- Link of a robot wrist. It swings on the forearm about axis B and carries the tool flange on axis T. Datum: where B and T cross squarely; distances in mm.
- Along B: seal sleeve, bore 71, at 45–57; crossed-roller bearing 70 × 86 × 8 at 57–65; crown gear seated at 65, with a 48 pilot 10 long and six M5 screws on a 59 circle. Its hub clamps the bearing.
- A lay shaft runs parallel to T, 33.75 along B. Needle cups: 16 × 10 at 25.5 along T, 18 × 12 at 68. A mitre pair of 36 pitch diameter turns at its rear end, against a thrust washer at 24–25. At its front end a pinion 20.75 across, against a second washer at 80–81, drives the tool flange's gear, 51.75 across, at 83–98.5.
- Along T: seal 35 × 45 × 6 at 74–80; flange carrier at 102, pilot 86, six M4 on a 98 circle.
- Hose and cable pass along T, through the hollow tool flange. Its neck, 35 across with a 25 bore, begins at 72.
- Load: 20 kg at 135 along T; peak 100 Nm about B.
- Oil inside, to be drained; washed outside; warms by 40 K.
- 400 yearly.

Two bearing axes, a gear room and a free middle have to share one small body. I cast it in ductile iron and machine it. Iron grows almost like the steel bearing ring; aluminium would tighten the 70 mm fit by about 0.03 mm over 40 K.

The body is a stub on B, a ring on T and an arm between them. The arm lies to one side of T, so hose and cable run past it and into the tool flange, whose neck turns in the ring's 37 mm bore and leaves them 25 mm.

It is small enough to cast solid, without cores. A 48 mm bore from the B side makes the gear room. A flat-walled pocket in it gives the thrust washer its face at 25 mm. The bearing journal and both needle seats are ground.

Two 7 mm holes lead oil past the lay shaft to the ring. An M10 × 1 port behind that shaft drains the room.

The model, in CadQuery:

```python
"""Tilt housing."""

import math
import cadquery as cq


def ring(circle, count, start=0.0, centre=(0, 0)):
    """Evenly spaced places on a bolt circle."""
    turns = [math.radians(start + 360 * k / count) for k in range(count)]
    return [(centre[0] + circle / 2 * math.cos(t), centre[1] + circle / 2 * math.sin(t)) for t in turns]


DRAFT = 1.5
CUP_PRESS = 0.025
PITCH = {3: 0.5, 4: 0.7, 5: 0.8, 6: 1, 8: 1.25, 10: 1.5, 12: 1.75, 16: 2}
PLUG = 10
PLUG_PITCH = 1
DRILL_POINT, JIG_POINT = 140, 118
MARK = 4  # two drilled marks face each other at the zero of each axis
NEEDLE_BEARING_OUTSIDE = 16
LAY_NEEDLES_OUTSIDE, LAY_NEEDLES_WIDTH = 18, 12
LAY_WASHER_WIDTH = 1
TILT_BEARING_BORE, TILT_BEARING_WIDTH = 70, 8
REAR_SEAL_OUTSIDE, REAR_SEAL_WIDTH = 45, 6
LAY_MODULE, LAY_PINION_TEETH, FLANGE_GEAR_TEETH = 1.25, 14, 40
LAY_LINE = LAY_MODULE * (LAY_PINION_TEETH + FLANGE_GEAR_TEETH) / 2
MITRE_APEX = 24
LAY_AT = (LAY_LINE, 0)
WRIST_INNER = 46
TILT_SEAT = 57
CROWN_SCREWS = ring(59, 6)
TILT_ARM = [(0, 12, 44, -30, 30, 4), (30, 16, 45, -30, 30, 4), (55, 18, 45, -27, 27, 4), (72, 18, 48, -28, 28, 3), (90, 18, 51, -30, 30, 2.5)]
RING_RADIUS, RING_BACK, RING_FLOOR, RING_SEAM = 55, 72, 80, 102
TRUNNION_RADIUS = 39
MITRE_FLOOR, MITRE_WALL = 13.5, MITRE_APEX + LAY_WASHER_WIDTH
TILT_PLUG_FACE = -35  # drains the wrist, and lets the ram of the press reach the lay shaft's mitre
OIL_WAYS = [(30, z) for z in (-17, 17)]  # they lead past the lay shaft to the flange gear
CARRIER_SCREWS = ring(98, 6, 30)


def section(x, y0, y1, z0, z1, power, slope):
    """A full oval across X, widest at z = 0, whose halves lean in by the draft."""
    y, half, edges = (y0 + y1) / 2, (y1 - y0) / 2, []
    for high in (z1, z0):
        lean = slope * abs(high)
        turns = [k * math.pi / 400 for k in range(401)]
        rise = [math.sin(t) ** (2 / power) if 0 < k < 400 else 0 for k, t in enumerate(turns)]
        fine = [cq.Vector(x, y + (half - lean * r) * math.copysign(abs(math.cos(t)) ** (2 / power), math.cos(t)), high * r) for t, r in zip(turns, rise)]
        run = [0]
        for a, b in zip(fine, fine[1:]):
            run.append(run[-1] + (b - a).Length)
        points = [fine[0]]
        for k in range(1, 12):
            s = run[-1] * k / 12
            i = sum(r <= s for r in run) - 1
            points.append(fine[i] + (fine[i + 1] - fine[i]) * ((s - run[i]) / (run[i + 1] - run[i])))
        points.append(fine[-1])
        ways = [cq.Vector(0, -lean, way * high).normalized() * (run[-1] / 12) for way in (1, -1)]
        edges.append(cq.Edge.makeSpline(points, ways, parameters=list(range(13)), scale=False))
    return cq.Wire.assembleEdges(edges)


def even(rows, count=20):
    """Rows at even steps, on curves through the given ones that never overshoot them."""
    steps = [math.hypot(b[0] - a[0], max(abs(v - u) for u, v in zip(a[1:5], b[1:5]))) for a, b in zip(rows, rows[1:])]
    rates = [[(v - u) / h for u, v in zip(a, b)] for a, b, h in zip(rows, rows[1:], steps)]
    slopes = [rates[0], *([2 * p * q / (p + q) if p * q > 0 else 0 for p, q in zip(a, b)] for a, b in zip(rates, rates[1:])), rates[-1]]
    out = []
    for i in range(count):
        s, k = i * sum(steps) / (count - 1), 0
        while k < len(steps) - 1 and s > steps[k]:
            s, k = s - steps[k], k + 1
        t, h = s / steps[k], steps[k]
        out.append([(1 + 2 * t) * (1 - t) ** 2 * a + t * (1 - t) ** 2 * h * p + t * t * (3 - 2 * t) * b + t * t * (t - 1) * h * q for a, b, p, q in zip(rows[k], rows[k + 1], slopes[k], slopes[k + 1])])
    return out


def flowing(rows):
    """A smooth body along X through rows (x, y0, y1, z0, z1, fullness)."""
    slope = math.tan(math.radians(2 * DRAFT))
    return cq.Workplane(obj=cq.Solid.makeLoft([section(*row, slope) for row in even(rows)]))


def on_x(level):
    return cq.Workplane("YZ", origin=(level, 0, 0))


def on_y(level):
    return cq.Workplane(cq.Plane((0, level, 0), (1, 0, 0), (0, 1, 0)))


def revolved(seat, corners, at=((0, 0),)):
    """Bodies of revolution from corners (radius, level), square to the seat."""
    body = cq.Workplane("XZ").polyline(corners).close().revolve(360, (0, 0, 0), (0, 1, 0)).val()
    return seat.pushPoints(list(at)).eachpoint(lambda loc: body.moved(loc), True)


def bore(seat, size, depth, at=((0, 0),), lead=0):
    r = size / 2
    mouth = [(r + lead, 0), (r, -lead)] if lead else [(r, 0)]
    return revolved(seat, [(0, 0), *mouth, (r, -depth), (0, -depth)], at)


def drill(seat, size, depth, at=((0, 0),), angle=DRILL_POINT):
    r = size / 2
    point = r / math.tan(math.radians(angle / 2))
    return revolved(seat, [(0, 0), (r, 0), (r, -depth), (0, -depth - point)], at)


def tap(seat, size, depth, pitch, at=((0, 0),)):
    """A threaded hole at its full size, with the end of its pilot hole."""
    r, pilot = size / 2, round(size - pitch + 0.01, 1) / 2
    deep = depth + 2.5 * pitch
    point = pilot / math.tan(math.radians(DRILL_POINT / 2))
    return revolved(seat, [(0, 0), (r, 0), (r, -depth), (pilot, -depth), (pilot, -deep), (0, -deep - point)], at)


TILT_FACE = TILT_SEAT + TILT_BEARING_WIDTH
TILT_SHOULDER = WRIST_INNER - 1
SLEEVE_SEAT = 71

crown_profile = (
    cq.Sketch()
    .polygon([(0, 7), (-33, 9.1), (-TRUNNION_RADIUS, 38), (-TRUNNION_RADIUS, TILT_FACE), (0, TILT_FACE), (0, 7)])
    .vertices(cq.selectors.NearestToPointSelector((-33, 9.1, 0)))
    .fillet(7)
    .reset()
    .vertices(cq.selectors.NearestToPointSelector((-TRUNNION_RADIUS, 38, 0)))
    .fillet(10)
    .reset()
)
ring_profile = (
    cq.Sketch()
    .polygon([(RING_BACK - 2, 0), (RING_BACK, -40), (90, -RING_RADIUS), (RING_SEAM, -RING_RADIUS), (RING_SEAM, 0), (RING_BACK - 2, 0)])
    .vertices(cq.selectors.NearestToPointSelector((RING_BACK, -40, 0)))
    .fillet(8)
    .reset()
    .vertices(cq.selectors.NearestToPointSelector((90, -RING_RADIUS, 0)))
    .fillet(10)
    .reset()
)
skin = (
    cq.Workplane("XY")
    .placeSketch(crown_profile)
    .revolve(360, (0, 0, 0), (0, 1, 0))
    .union(flowing(TILT_ARM))
    .union(cq.Workplane("XY").placeSketch(ring_profile).revolve(360, (0, 0, 0), (1, 0, 0)))
)

r_bearing, r_sleeve = TILT_BEARING_BORE / 2, SLEEVE_SEAT / 2
bearing_depth, sleeve_depth = TILT_FACE - TILT_SEAT, TILT_SEAT - TILT_SHOULDER
plug_seat = cq.Plane((TILT_PLUG_FACE, 0, 0), (0, 1, 0), (-1, 0, 0))
plug_mouth = cq.Plane((-TRUNNION_RADIUS - 1, 0, 0), (0, 1, 0), (-1, 0, 0))
mark_seat = cq.Plane((0, TILT_SHOULDER - 4, -TRUNNION_RADIUS), (1, 0, 0), (0, 0, -1))

cuts = [
    # the ring, along X
    bore(on_x(RING_SEAM), 86, 6, lead=0.5),
    bore(on_x(RING_SEAM - 6), 55, RING_SEAM - 6 - RING_FLOOR),
    bore(on_x(RING_SEAM), 22.5, RING_SEAM - RING_FLOOR, [LAY_AT]),
    bore(on_x(RING_FLOOR), LAY_NEEDLES_OUTSIDE - CUP_PRESS, LAY_NEEDLES_WIDTH, [LAY_AT], lead=0.3),
    bore(on_x(RING_FLOOR), REAR_SEAL_OUTSIDE, REAR_SEAL_WIDTH, lead=0.3),
    bore(on_x(RING_FLOOR - REAR_SEAL_WIDTH), 37, RING_FLOOR - REAR_SEAL_WIDTH - (RING_BACK - 4)),
    drill(on_x(RING_FLOOR - LAY_NEEDLES_WIDTH), 16.5, RING_FLOOR - LAY_NEEDLES_WIDTH - (MITRE_WALL + 12), [LAY_AT]),
    drill(on_x(RING_SEAM - 6), 7, RING_SEAM - 6 - (MITRE_WALL - 9), OIL_WAYS),
    bore(on_x(MITRE_WALL + 12), NEEDLE_BEARING_OUTSIDE - CUP_PRESS, 13, [LAY_AT]),
    tap(on_x(RING_SEAM), 4, 8, PITCH[4], CARRIER_SCREWS),
    # the crown, along Y
    revolved(on_y(TILT_FACE), [(r_bearing - 0.5, 0), (r_bearing, -0.5), (r_bearing, -bearing_depth), (56, -bearing_depth), (56, 0)]),
    revolved(on_y(TILT_SEAT), [(r_sleeve, 0), (r_sleeve, -sleeve_depth), (62, -sleeve_depth), (62, 0)]),
    bore(on_y(TILT_FACE), 48, TILT_FACE - MITRE_FLOOR, lead=0.5),
    on_y(TILT_FACE).center(MITRE_WALL - 18, 0).rect(36, 42).extrude(MITRE_FLOOR - TILT_FACE).edges("|Y").fillet(11),
    tap(on_y(TILT_FACE), 5, 11, PITCH[5], CROWN_SCREWS),
    # the plug
    bore(cq.Workplane(plug_mouth), 17, TILT_PLUG_FACE + TRUNNION_RADIUS + 1, [LAY_AT]),
    tap(cq.Workplane(plug_seat), PLUG, 14, PLUG_PITCH, [LAY_AT]),
    # the mark
    drill(cq.Workplane(mark_seat), MARK, 2, angle=JIG_POINT),
]

housing = skin.cut(cq.Workplane("XY").newObject([tool for cut in cuts for tool in cut.vals()]))

result = housing
```
